Keep a 40 mm wide S8M timing belt on its pulley: one side piece at each end of the teeth.

Measure from the end face of the teeth, outward. The teeth are 75 across. Beyond them the steel pulley has a round seat, 66 across and 2 mm long; a 62 mm hub follows at one end only. The belt's back stands about 2.3 mm above the teeth. The two tooth ends are 44.5 apart, so the belt can wander and touch either piece at up to 3,000 r/min; it must not be cut or climb over. Dry indoor air, with a guard round the pulley. Each pulley takes two, which makes 12,000 a year.

A thin dished ring is enough, as the belt only brushes it. It is blanked, dished and pierced from 1.5 mm DC01, then zinc plated.

The bore is 66.2, an easy fit on the 66 seat. The sheet leaves 0.5 of the 2 mm seat standing proud, and that edge is staked over the ring, so no screws are needed.

The ring stays flat against the teeth to about radius 37, close to their tips, so no gap opens where a belt edge could wedge. From there it leans away by 15 degrees, with a 6 mm bend on the belt's side, and guides a wandering belt back without a sharp edge. The outside is 83. Its rim stands 4 above the teeth and about 1.7 above the belt's back.

The model, in FreeCAD:

```python
"""Pulley flange."""

import math
import FreeCAD as App
import Part
from FreeCAD import Vector

PULLEY_D = 75
CHEEK_D = 83
CHEEK_BORE = 66.2
CHEEK_SHEET = 1.5
CHEEK_FLARE = 15
CHEEK_BEND = 6


def lean(depth, angle):
    return depth * math.tan(math.radians(angle))


def cheek_face(side, bore, rim):
    """Half section of the pulley flange's belt side (0) or outer side (1), from the bore to that radius."""
    z, knee = side * CHEEK_SHEET, PULLEY_D / 2 + 0.5 - side * lean(CHEEK_SHEET, CHEEK_FLARE / 2)
    radius = CHEEK_BEND - side * CHEEK_SHEET
    center = Vector(knee - lean(radius, CHEEK_FLARE / 2), 0, z + radius)

    def on_bend(angle):
        a = math.radians(angle)
        return center + Vector(radius * math.sin(a), 0, -radius * math.cos(a))

    start, middle, end = on_bend(0), on_bend(CHEEK_FLARE / 2), on_bend(CHEEK_FLARE)
    inner = Vector(bore, 0, z)
    outer = Vector(rim, 0, z + lean(rim - knee, CHEEK_FLARE))
    edges = [
        Part.LineSegment(inner, start).toShape(),
        Part.Arc(start, middle, end).toShape(),
        Part.LineSegment(end, outer).toShape(),
    ]
    return inner, outer, edges


bore = CHEEK_BORE / 2
belt_inner, belt_outer, belt_edges = cheek_face(0, bore, CHEEK_D / 2)
back_inner, back_outer, back_edges = cheek_face(1, bore, CHEEK_D / 2)
profile = Part.Wire(
    belt_edges
    + [Part.LineSegment(belt_outer, back_outer).toShape()]
    + back_edges[::-1]
    + [Part.LineSegment(back_inner, belt_inner).toShape()]
)
flange = Part.Face(profile).revolve(Vector(0, 0, 0), Vector(0, 0, 1), 360)

result = flange
Part.show(result)
```
